A thumb-operated lock keeps a module's swinging handle shut. Datum: left end and mid-height of its window in the front frame; depth from the front face; mm.

- Window 12.4 x 4.6, its corners rounded 0.5 and its front edge chamfered 0.4, through a 2.2 thick face. Behind it, depth 2.2 to 4.0 is free but for the handle, from x −5.5 to 11.55 and z −7 to 3.8, where the frame's skirt closes it.
- Handle tip: x 9.2 to 11.0, front edge at depth 1.0, straight from z −2 to 0.5. Block it when locked; clear it after 4 of travel to the left.
- Stops: the window's left end, and a rib at x 11.55 above z 2.5.
- The frame has a peaked ridge at x 5.9, top at z −5.85, falling 0.9 in 2.5 to each side. Use it to hold both positions without rattle.
- Thumb force 3 to 10 N.
- The handle may push forward with 85 N.
- It may stand 10 ahead of the face.
- Yearly need: 100,000.

Sliding, springing and blocking all in one piece suits acetal, injection moulded. A 1.6 mm plate behind the face keeps the slider in, and a 4.4 mm high body fills the window.

The nose is 2.4 mm thick. With 85 N acting 1.2 mm from its root, the stress is 102 / 4.2 = 24 MPa. It sits 0.2 mm ahead of the handle, has a lead-in at its tip, and clears the handle by 0.8 mm after 4 mm of travel. For that the body's two left edges are rounded by 0.5 mm: square corners would meet the window's rounded ones 0.2 mm early, leaving 3.8 mm of travel and 0.6 mm of clearance.

The spring is an arm 7.5 mm long to its bump and 1.5 mm thick. The ridge lifts it 0.75 mm, which takes 6.5 N and 3% strain. With friction of 0.2 that is about 5 N at the thumb. At either stop the arm is still lifted 0.1 mm, so it cannot rattle.

A thumb rib stands 3 mm proud and is cored from behind. The mould parts in a step from the plate to the nose's back.

CAD program (FreeCAD, mm):

```python
"""Slider. z = 0 is the middle height of its window, x = 36.3 the window's left end, and y = 0 the front face, with y running back."""

import math

import FreeCAD as App
import Part
from FreeCAD import Vector

BEZEL_W = 103
FACE = 2.2
PLAY = 0.1
MID_Z = 22.6  # heights in these constants are the module's; WINDOW_Z is taken off them below
CASE_W = 95.5
CASE_H = 40.8
SHEET = 0.8
OUT_X, IN_X = CASE_W / 2, CASE_W / 2 - SHEET
TOP = MID_Z + CASE_H / 2
RIB_T = 1
RIBS = [(-IN_X - PLAY - RIB_T, 39.8), (OUT_X + PLAY, 41.8)]  # left edge and foot of the frame's two ribs; the right one stops the slider
GRILLE_T = 0.7
POST_H = 2.5
BRACKET_Y = FACE - GRILLE_T + POST_H
WINDOW_X = 36.3
WINDOW_END = 48.7
WINDOW_Z = 39.3
TRAVEL, THUMB_X, THUMB_Y, NOSE_Y, SLIDER_H = 4, (41.6, 44.8), -3, (-1.6, 0.8), 4.4
PLATE_X, PLATE_Y, PLATE_T = (35.2, 45.2), FACE + PLAY, BRACKET_Y - FACE - 2 * PLAY
PLATE_Z = (36.2, TOP + PLAY)  # the detent presses its upper edge on the bezel's skirt; it stops on the right rib
NOSE_LEAD = (0.9, 0.6)  # draws the handle home
DETENT_Z, DETENT_T, DETENT_ROOT, BUMP_X, BUMP = 33.6, 1.5, 1.5, 44.2, (2, 0.9)


def block(x, y, z):
    size = [abs(b - a) for a, b in (x, y, z)]
    return Part.makeBox(*size, Vector(min(x), min(y), min(z)))


def drafted_block(x, y, height):
    """Block about z = 0, full size at its back and narrowing by 1 degree a side to the front."""
    inset = (y[1] - y[0]) * math.tan(math.radians(1))
    half = height / 2
    return Part.makeWedge(
        x[0], y[0], -half, -half, x[0], x[1], y[1], half, half, x[1]
    ) if inset == 0 else Part.makeWedge(
        x[0] + inset, y[0], -half + inset, -half, x[0],
        x[1] - inset, y[1], half - inset, half, x[1]
    )


def prism(points, direction):
    return Part.Face(Part.makePolygon(points + points[:1])).extrude(direction)


def make_slider_core():
    """Pocket behind the thumb rib."""
    x, y = THUMB_X[0] + 1.3, PLATE_Y + PLATE_T
    return drafted_block((x - 1, x + 1), (y - (FACE - THUMB_Y), y), 1.8)


def slider_back():
    """From the nose's tip to the plate; the mould parts here."""
    return [(WINDOW_END, NOSE_Y[1] - NOSE_LEAD[1]), (WINDOW_END - NOSE_LEAD[0], NOSE_Y[1]), (PLATE_X[1] + PLAY, NOSE_Y[1]), (PLATE_X[1], PLATE_Y)]


back, foot, (low, high) = PLATE_Y, WINDOW_X + TRAVEL, [z - WINDOW_Z for z in PLATE_Z]
arm = DETENT_Z - WINDOW_Z

outline = [(foot - 0.8, back), (THUMB_X[0], THUMB_Y), (THUMB_X[1], THUMB_Y), (PLATE_X[1] + 0.5, NOSE_Y[0]),  # starts left of the foot; the block below trims it
           (WINDOW_END, NOSE_Y[0]), *slider_back()]
handle = prism([Vector(x, y, -SLIDER_H) for x, y in outline], Vector(0, 0, 2 * SLIDER_H))
handle = handle.makeFillet(0.5, [e for e in handle.Edges
                                 if e.BoundBox.ZLength > SLIDER_H and e.CenterOfMass.y < NOSE_Y[0] + 0.1])

body = drafted_block((foot, foot + BEZEL_W), (THUMB_Y, back), SLIDER_H)
body = body.makeFillet(0.5, [e for e in body.Edges
                             if e.BoundBox.YLength > 1 and e.CenterOfMass.x < foot + 0.1])  # like the window's corners, so that the body reaches the window's left end
handle = handle.common(body)

bump_tip = BUMP[0] / 2 - BUMP[1] / math.tan(math.radians(50))
bump = prism(
    [Vector(BUMP_X - BUMP[0] / 2, back, arm), Vector(BUMP_X - bump_tip, back, arm - BUMP[1]),
     Vector(BUMP_X + bump_tip, back, arm - BUMP[1]), Vector(BUMP_X + BUMP[0] / 2, back, arm)],
    Vector(0, PLATE_T, 0),
)

slider = handle.multiFuse([
    block(PLATE_X, (back, back + PLATE_T), (low, high)),
    block((PLATE_X[1], RIBS[1][0]), (back, back + PLATE_T), (RIBS[1][1] - WINDOW_Z, high)),
    block((PLATE_X[0], PLATE_X[0] + DETENT_ROOT), (back, back + PLATE_T), (arm, low)),
    block(PLATE_X, (back, back + PLATE_T), (arm, arm + DETENT_T)),
    bump,
])
slider = slider.cut(make_slider_core()).removeSplitter()

result = slider
Part.show(result)
```
